Until a cable is plugged in, the mouth of a bayonet receptacle needs protection from dirt and knocks, 500 times a year. The receptacle is a barrel 22.2 mm across that stands 15 mm out of a wider housing, with three 2 mm studs spaced evenly round it, 3.5 mm behind its mouth and 24.6 mm over their tips. What covers it should go on at any angle, stay on in transport and come off by hand with less than 50 N.

A plain sleeve that grips the three stud tips needs no slots and no lining up. LDPE gives way easily and is cheap to injection-mould.

At the studs the bore is 24.16 mm, so each stud presses 0.22 mm into the wall. That is all that holds the cap. The pull is to be tested, since friction on LDPE varies.

The sleeve is 26 mm across at its open end. There the wall is 0.8 mm, and it thickens to 1.1 mm at the closed end because bore and outside both have 0.6° of draft. A chamfer at the open end leads it over the studs.

The sleeve is 14.3 mm deep and stops 0.7 mm short of the housing, so the barrel's mouth seats against the closed end. That end is 1.2 mm thick and 29 mm across, which leaves a rim for the fingers to pull on.

CAD program (OpenSCAD, mm):

```openscad
// Cap.

$fn = 180;

STUD_DEPTH = 3.5;
OVER_STUDS = 24.6;
CAP_DRAFT = 0.6;
CAP_L = 15.5;
CAP_RIM_D = 29;
CAP_RIM_T = 1.2;
CAP_EDGE = 0.3;
CAP_D = 26;
CAP_GRIP = 0.22;  // the plain sleeve gives so far at each stud, at any turn

depth = CAP_L - CAP_RIM_T;
slope = tan(CAP_DRAFT);
taper = depth * slope;
bore = OVER_STUDS / 2 - CAP_GRIP - STUD_DEPTH * slope;

// Points of an arc about c, from angle a to angle b.
function arc(c, r, a, b, steps = 12) =
    [for (i = [0 : steps]) let (t = a + (b - a) * i / steps) c + r * [cos(t), sin(t)]];

// Radial distance to a fillet's centre from where its drafted wall, drawn on, meets z = 0.
fillet_x = CAP_EDGE / cos(CAP_DRAFT) - CAP_EDGE * slope;

module cap() {
    rotate_extrude()
        polygon(concat(
            [[0, 0], [0, CAP_RIM_T]],
            // rim
            arc([CAP_RIM_D / 2 - CAP_EDGE, CAP_RIM_T - CAP_EDGE], CAP_EDGE, 90, 0),
            [[CAP_RIM_D / 2, 0]],
            // outside of the sleeve, filleted under the rim
            arc([CAP_D / 2 + taper + fillet_x, -CAP_EDGE], CAP_EDGE, 90, 180 - CAP_DRAFT),
            [[CAP_D / 2, -depth]],
            // chamfer at the mouth of the bore
            [[bore + taper + CAP_EDGE, -depth],
             [bore + taper - CAP_EDGE * sin(CAP_DRAFT), -depth + CAP_EDGE * cos(CAP_DRAFT)]],
            // bore, filleted at its floor
            arc([bore - fillet_x, -CAP_EDGE], CAP_EDGE, CAP_DRAFT, 90)
        ));
}

cap();
```
